To know whether it is under water, a pool robot measures the current between two contacts on a small plastic sensor housing. Each contact passes through the housing's end wall, which is 4 mm thick with a 2.46 mm hole, and then through 4 mm of potting resin behind it. On the dry side a spring socket for 2.4 mm pins needs 5 mm of bare pin. The two holes are 7.6 mm apart, and a 2 mm drain groove runs between them on the wet face. Outside pressure reaches 0.03 MPa, the water is chlorinated, and a small direct current flows. 100,000 pieces a year.

The piece is a headed pin. Its shank is Ø2.4 × 14 mm: 4 mm in the wall, 4 mm in resin and 6 mm free, of which the socket grips 5. A 0.3 mm chamfer leads it into the socket.

The head is 5 mm across and 1.4 mm high. It gives the water a contact face, and stops the pin at the housing so that pressure cannot push it in. Two heads 7.6 mm apart leave 2.6 mm between them, which keeps the drain groove clear.

316 stainless, passivated, stands the chlorinated water, but not a steady direct current as well: that pits the positive pin, and each milliampere-hour can dissolve about 1 mg of a head that weighs 190 mg. The controller must therefore measure in short, equal pulses and swap the polarity each time, so that no net direct current flows. At this volume the pin is headed from wire. The head holds 23.6 mm³, or 5.2 mm of wire, which is 2.2 diameters. That can be upset in one blow without buckling. The head's cone, from 2.5 to 1.7 mm radius, leaves no sharp upper edge.

CAD program (build123d, mm):

```python
"""Electrode."""

from build123d import *

PIN_D = 2.4
ELECTRODE_L = 14
ELECTRODE_PROFILE = [(0, -ELECTRODE_L), (PIN_D / 2 - 0.3, -ELECTRODE_L), (PIN_D / 2, 0.3 - ELECTRODE_L), (PIN_D / 2, 0), (2.5, 0), (2.5, 0.7), (1.7, 1.4), (0, 1.4)]


def polygon(*corners):
    """Sketch through (x, y) corners; a third number rounds that corner."""
    with BuildSketch() as sketch:
        points = [c[:2] for c in corners]
        turn = sum(a[0] * b[1] - a[1] * b[0] for a, b in zip(points, points[1:] + points[:1]))
        Polygon(*(points if turn > 0 else points[::-1]), align=None)
        for x, y, radius in (c for c in corners if len(c) == 3):
            fillet(sketch.vertices().sort_by_distance((x, y, 0))[0], radius)
    return sketch.sketch.face()


def section(*corners):
    """Half section through (r, z) corners, to revolve about z."""
    return Plane.XZ * polygon(*corners)


with BuildPart() as part:
    revolve(section(*ELECTRODE_PROFILE), Axis.Z)

result = part.part
```
